The top of the robot's base cover needs a support on each side, fixed to the frame's columns. That makes 2,000 supports a year.

Datum: the columns' outer face is y = 0, the underside of the cover's top is z = 0, and x = 0 lies midway between the columns. The columns are 19.05 mm square, stand at x = ±45, and have M4 threads at z = −15. The cover's top and the waist band above it are 3 mm thick each. Two M4 × 12 screws come down through both at x = ±20, y = 14.5, and must be tightened from above with no access below. The opening in the cover ends at y = 4.5, and its side wall allows nothing beyond y = 25.

A child leaning on the cover can put 100 N on one support. Indoor use, never seen.

An angle does this: one leg flat on the columns, one shelf under the cover. I cut it by laser from 2.28 mm S235 steel, bend it once and zinc-plate it.

The piece is 110 mm long, so it reaches 10 mm past each column screw. The upright leg is 23 mm high with two 4.5 mm holes. The shelf is 23 mm wide, which gives the cover 18.5 mm of seat beyond its opening and stays clear of the side wall.

Nobody can reach under the shelf, so its two holes are 5.4 mm wide for self-clinching M4 nuts. They lie 7 mm clear of the bend, where the sheet is still flat.

At worst the cover bears on the shelf's free edge. With 100 N there, the moment at the leg is 100 × 21.9 = 2.2 N m. The leg is held only at the two columns, so I count just the sheet in front of them, less the holes: 2 × (19.05 − 4.5) = 29 mm. That gives 87 MPa against a yield point of 235 MPa, so stiffness and thread support set the gauge, not strength. The angle is symmetrical and serves both sides.

The model, in FreeCAD:

```python
"""Waist rail. It lies against the columns on y = 0 and carries the cover's top on z = 0."""

import math
import FreeCAD as App
import Part
from FreeCAD import Vector

AXLE_X = -22
WALL = 3
WAIST_Z = 186
CLEAR = {3: 3.4, 3.5: 3.8, 4: 4.5, 5: 5.5}
CLINCH = {3: (4.2, 6.3, 1.5), 4: (5.4, 7.9, 2)}  # self-clinching nuts: hole, body, height
SHEET_T = 2.28
COLUMN = 19.05
COLUMN_DX, COLUMN_Y = 45, 52
COLUMN_SIDE = COLUMN_Y + COLUMN / 2
WAIST_RAIL_Z = 168
WAIST_SCREWS = [(AXLE_X + i * 20, j * 76) for i in (-1, 1) for j in (-1, 1)]


def strip(x, width, height, thickness):
    """The section of a bent sheet; the inside radius is one thickness."""
    bend = 2 * thickness

    def corner(radius):
        d = radius * math.sqrt(0.5)
        return Vector(x, bend - d, -bend + d)

    a = Vector(x, 0, -height)
    b = Vector(x, 0, -bend)
    c = Vector(x, bend, 0)
    d = Vector(x, width, 0)
    e = Vector(x, width, -thickness)
    f = Vector(x, bend, -thickness)
    g = Vector(x, thickness, -bend)
    h = Vector(x, thickness, -height)
    edges = [
        Part.LineSegment(a, b).toShape(),
        Part.Arc(b, corner(bend), c).toShape(),
        Part.LineSegment(c, d).toShape(),
        Part.LineSegment(d, e).toShape(),
        Part.LineSegment(e, f).toShape(),
        Part.Arc(f, corner(thickness), g).toShape(),
        Part.LineSegment(g, h).toShape(),
        Part.LineSegment(h, a).toShape(),
    ]
    return Part.Face(Part.Wire(edges))


def holes(spots, diameter, way, reach=4):
    """Holes through a sheet that lies on or near a plane."""
    return [Part.makeCylinder(diameter / 2, 2 * reach, spot - way * reach, way) for spot in spots]


down = WAIST_Z - WALL - WAIST_RAIL_Z
half = COLUMN_DX + 10
rail = strip(-half, 23, down + 8, SHEET_T).extrude(Vector(2 * half, 0, 0))
rail = rail.cut(holes([Vector(side * COLUMN_DX, 0, -down) for side in (-1, 1)], CLEAR[4], Vector(0, -1, 0)))
rail = rail.cut(holes([Vector(x - AXLE_X, y - COLUMN_SIDE, 0) for x, y in WAIST_SCREWS if y > 0], CLINCH[4][0], Vector(0, 0, 1)))

result = rail
Part.show(result)
```
